An air cylinder with a 200 mm stroke tilts the pad of a slab lifter through 90 degrees, and a crank turns its push into torque on the pad's pivot. With the pad upright and the pivot's axis as datum, the crank sits on a 57 mm square tube with 8 mm corners, its sides level and plumb, and takes a 20 mm pin 108.3 mm toward the handle and 90.9 mm down; the cylinder's fork is 20 mm wide inside and 40 mm deep from the pin, and also holds a 3.8 mm thrust washer on each side. On the slab's side the pad's bracket plate, which turns with the crank, begins 39 mm from the axis. When the pad lies flat, the crank must clear a fixed beam whose underside is 75 mm above the axis and which reaches from 11 mm on the handle's side to 14 mm on the slab's; the push is 2,513 N, and 300 a year are wanted for wet, dusty work.

The pin's radius is √(108.3² + 90.9²) = 141.4 mm, which is 200/√2, so the full stroke gives just 90 degrees. All forces lie in one plane, and a flat plate is enough: S355, laser-cut, with the pin's hole reamed.

Thickness follows from the fork. 12 mm and two washers make 19.6 mm in a gap of 20.

The arm is 38 mm wide where it leaves the hub, 65 mm from the pin. There, 2,513 N x 65 mm over 12 x 38²/6 mm3 is 57 MPa.

Its outline has a knee. A straight edge from the hub's upper corner to the pin would pass within 1 mm of the beam once the pad lies flat. With the hub's side carried on to 50 mm below the axis before the arm turns off, 37 mm stays free. An 18 mm radius eases that inner corner.

Round the tube's 57.2 mm opening 9.4 mm of plate remains, which ends 1 mm short of the bracket plate, and the tube is welded in. The welded piece is zinc-plated against the wet.

The model, in OpenSCAD:

```openscad
// Crank. Origin: the pivot's axis, at mid-thickness; with the pad upright, +x points to the slab and +y up.
// The dog leg clears the beam when the pad lies flat.

$fn = 96;

PIN_D = 20;
STROKE = 200;
CRANK_R = STROKE / sqrt(2);
CRANK_ANGLE = 40;
CRANK_T = 12;
CRANK_HUB = 38;
CRANK_END_R = 20;
// knee and heel: depth below the pivot's axis; fillet: radius
CRANK_KNEE = 50;
CRANK_HEEL = 66;
CRANK_FILLET = 18;
SOCKET_R = 8;
SOCKET_CUT = 57.2;
CRANK_END = [-CRANK_R * cos(CRANK_ANGLE), -CRANK_R * sin(CRANK_ANGLE)];

// Where a line from point touches the circle.
function tangent(point, centre, r, side) =
    let (d = point - centre,
         angle = atan2(d[1], d[0]) + side * acos(r / norm(d)))
    centre + r * [cos(angle), sin(angle)];

knee = [-CRANK_HUB, -CRANK_KNEE];
heel = [CRANK_HUB, -CRANK_HEEL];
corners = [heel, [CRANK_HUB, CRANK_HUB], [-CRANK_HUB, CRANK_HUB], knee];

module outline() {
    // the knee is an inner corner, the others are outer ones
    offset(r = -CRANK_FILLET) offset(delta = CRANK_FILLET)
        offset(r = CRANK_FILLET) offset(delta = -CRANK_FILLET)
            union() {
                polygon(concat(corners, [
                    tangent(knee, CRANK_END, CRANK_END_R, 1),
                    tangent(heel, CRANK_END, CRANK_END_R, -1)
                ]));
                translate(CRANK_END) circle(r = CRANK_END_R);
            }
}

module socket() {
    offset(r = SOCKET_R)
        square(SOCKET_CUT - 2 * SOCKET_R, center = true);
}

module crank() {
    linear_extrude(height = CRANK_T, center = true)
        difference() {
            outline();
            socket();
            translate(CRANK_END) circle(d = PIN_D);
        }
}

crank();
```
